- Holds the upper spindle bearing of a spin coater down in its housing, and narrows the opening round the spindle against drips and vapour.
- Datum: the housing's top face, Ø38, and the spindle axis; heights in mm.
- Bearing: outer ring Ø22, its top at −1, in an open seat of the same diameter. The inner ring, Ø13.8, turns and must stay free.
- Housing: three M3 threads, 6.5 deep, on Ø29.
- Spindle: Ø14 here, up to 8,500 rpm.
- Above: the case's deck at +6.9. A foam gasket Ø32, 5 thick, sits on this part and should be squeezed by 25–30%. Three screw heads hang 2.4 below the deck, right over the housing's threads.
- Pull: about 40 N upward when a splash ring is drawn off the spindle.
- Solvent vapour; 0–40 °C.
- Quantity: 500 a year.

If the flange touched the housing first, the bearing could stay loose. The spigot is therefore 1.3 mm long for a ring that lies 1 mm deep: it always bears on the ring, and the flange stays 0.3 mm clear.

The spigot is 21.9 mm across, so it enters the seat freely. Inside it is opened to 19 mm, so it presses only on the outer ring. Above that the bore closes to 14.5 mm, 0.25 mm from the spindle all round.

The flange is 3 mm thick and its top lies at +3.3. That leaves 3.6 mm under the deck, which squeezes the 5 mm gasket by 28%. The deck's screw heads then hang only 1.2 mm above, so the three M3 screws here are countersunk flush.

The pull is only some 13 N a screw. Tightening loads the flange far more, as it stands clear of the housing: at 0.3 N m each screw pulls with some 500 N, 4.4 mm outside the middle of the spigot's wall. That bends the flange's section with 3 × 500 × 4.4 / 2π = 1,050 N mm, or some 140 MPa where a countersink leaves 5 mm of its width. 6061-T6 aluminium yields at about 270 MPa, so it is strong enough if the screws are tightened to 0.3 N m and no more. It is turned, with spigot and bore cut in one holding so that they run true, then drilled and anodised.

The part in CadQuery (millimetres):

```python
"""Bearing retainer. Clamps the upper bearing's outer ring, and closes round the spindle with a narrow gap.
z = 0 is the flange's underside, 0.3 above the housing's top face."""

import cadquery as cq

CLEAR = {3: 3.4, 4: 4.5, 5: 5.5}  # clearance holes
SUNK_HEAD = 6.72  # ISO 10642, M3
EDGE = 0.3  # broken edges
CHAMBER_D = 38
RETAINER_T, RETAINER_SPIGOT, RETAINER_BORE, RETAINER_PLAY = 3, 1.3, 14.5, 0.1
RETAINER_PCD = 29
BEARING_D = 22
RELIEF_D = 19


def bevel(d, z, across, along):
    """The two corners of a chamfer where diameter d meets the face at z: on the face, then on the diameter."""
    return [(d / 2 + across, z), (d / 2, z + along)]


RETAINER_OUTSIDE = [*bevel(BEARING_D - RETAINER_PLAY, -RETAINER_SPIGOT, -EDGE, EDGE), ((BEARING_D - RETAINER_PLAY) / 2, 0),
                    *bevel(CHAMBER_D, 0, -EDGE, EDGE)]
RETAINER_INSIDE = [(RELIEF_D / 2, -RETAINER_SPIGOT), (RELIEF_D / 2, 0), (RETAINER_BORE / 2, 0)]

top = [(CHAMBER_D / 2, RETAINER_T), (RETAINER_BORE / 2, RETAINER_T)]
retainer = (
    cq.Workplane("XZ")
    .polyline(RETAINER_OUTSIDE + top + RETAINER_INSIDE[::-1])
    .close()
    .revolve(360, (0, 0, 0), (0, 1, 0))
    .faces(">Z")
    .workplane(origin=(0, 0, 0))
    .polarArray(RETAINER_PCD / 2, 90, 360, 3)
    .cskHole(CLEAR[3], SUNK_HEAD, 90)
)

result = retainer
```
